Customers bolt their equipment onto four raised points on top of our robot base. This part is one of those points, and 1,200 are needed a year.

Measure from the top face of the frame's 8 mm steel top plate. The customer's plate lies at +32 mm and is held by an M10 screw that may reach 20 mm down. The frame has a reamed 14 mm H7 hole on the boss's axis, and a tool can reach it from below. On the way up, the boss passes through 33 mm holes in two covers.

Worst load is 1.25 kN downward with 120 N sideways at the top; it never pulls upward. The frame is already painted when the boss goes on. Customers change equipment, so the thread and top face see repeated use indoors.

This is a round part with a thread on its axis, so it is turned from 11SMnPb30 bar, which cuts and taps cleanly, and nickel plated because its top stays in view.

The body is 30 mm in diameter, which leaves 1.5 mm all round in the covers, and 32 mm high. The load hardly stresses it: 1,250 N over the 628 mm² ring around the thread is 2 MPa. The width is there to give the customer's plate a broad seat.

A 13.96 mm spigot centres it in the reamed hole. It is 7 mm long in an 8 mm plate, so a screw and washer from below clamp the plate and not the spigot's end. One M10 thread runs right through and serves both screws. An M10 x 16 from below, with its 2 mm washer, reaches 6 mm above the plate and leaves 26 mm for the customer's 20. The mouth is countersunk to 12 mm.

The model, in CadQuery:

```python
"""Mounting boss."""

import cadquery as cq

TOP = 200
WALL = 4
RECESS_DEEP = 11
BOSS_D = 30
BOSS_THREAD = 10
BOSS_SINK = 12
BOSS_RISE, BOSS_SPIGOT, BOSS_SPIGOT_L = 17, 14, 7  # rise above the upper cover's top face, which is at TOP; the spigot's nominal diameter and its length
FRAME_TOP = TOP - RECESS_DEEP - WALL
FIT = 0.04  # play of a spigot in its H7 bore
BREAK = 0.5  # lead-in chamfers

high = TOP + BOSS_RISE - FRAME_TOP
boss = (
    cq.Workplane("XY")
    .circle(BOSS_D / 2)
    .extrude(high)
    .faces("<Z")
    .workplane()
    .circle((BOSS_SPIGOT - FIT) / 2)
    .extrude(BOSS_SPIGOT_L)
    .faces("<Z or >Z")
    .edges()
    .chamfer(BREAK)
    .faces(">Z")
    .workplane()
    .cskHole(BOSS_THREAD, BOSS_SINK, 90)
)

result = boss
```
